Design the lid of the cable box on a robot's turret, 1,200 a year. It keeps dust and glue off the wires, which are tied to the casting and don't load it. Positions are x from the swivel axis and z from the floor, in mm. The milled seat has corners at (−104, 223), (104, 223), (104, 309), (36, 349), (−37, 290) and (−104, 319), with the notch at (−37, 290) rounded to 17 mm, and the lid must stay within it. The opening lies between x = −91 and 18 and z = 240 and 299. M4 threads stand at (−96, 236), (0, 234), (96, 236), (96, 304), (37, 340), (12, 301), (26, 284), (−36, 283) and (−95, 304).

The seat is flat and the lid carries nothing, so one piece of 1.9 mm DC01 sheet, laser-cut and painted, is enough. An irregular outline costs a laser no more than a rectangle.

I let the outline follow the seat a few millimetres inside its rim, from x = −102 to 102 and from z = 229 up to the peak near 345. The lid therefore also covers the solid face ahead of the opening. The notch in the upper edge has a 19 mm radius. That leaves about 7 mm between the edge and the centre of the screw hole at (−36, 283). All nine holes are 4.5 mm, which gives the M4 screws 0.25 mm of play each way.

The model, in FreeCAD:

```python
"""Box cover, drawn flat: x is the brief's x, y is its z from the floor, and the thickness runs along z, outward from the seat."""

import math
import FreeCAD as App
import Part
from FreeCAD import Vector


def outline(*corners):
    """A face through corners (u, v, corner radius)."""
    points = [Vector(u, v, 0) for u, v, radius in corners]
    arcs = []
    for i, (u, v, radius) in enumerate(corners):
        corner = points[i]
        back = (points[i - 1] - corner).normalize()
        ahead = (points[(i + 1) % len(points)] - corner).normalize()
        inward = (back + ahead).normalize()
        half = back.getAngle(ahead) / 2
        setback = radius / math.tan(half)
        middle = corner + inward * (radius / math.sin(half) - radius)
        arcs.append((corner + back * setback, middle, corner + ahead * setback))
    edges = []
    for i, (start, middle, end) in enumerate(arcs):
        edges.append(Part.Arc(start, middle, end).toShape())
        edges.append(Part.LineSegment(end, arcs[(i + 1) % len(arcs)][0]).toShape())
    return Part.Face(Part.Wire(edges))


M4_CLEAR = 4.5
BOX_COVER = [(-102, 229, 5), (102, 229, 5), (102, 307, 5), (36, 345, 5), (-37, 287, 19), (-102, 314, 10)]
BOX_SCREWS = [(-96, 236), (0, 234), (96, 236), (96, 304), (37, 340), (12, 301), (26, 284), (-36, 283), (-95, 304)]
COVER_T = 1.9

part = outline(*BOX_COVER).extrude(Vector(0, 0, COVER_T))
holes = [Part.makeCylinder(M4_CLEAR / 2, COVER_T + 2, Vector(x, y, -1)) for x, y in BOX_SCREWS]

result = part.cut(holes)
Part.show(result)
```
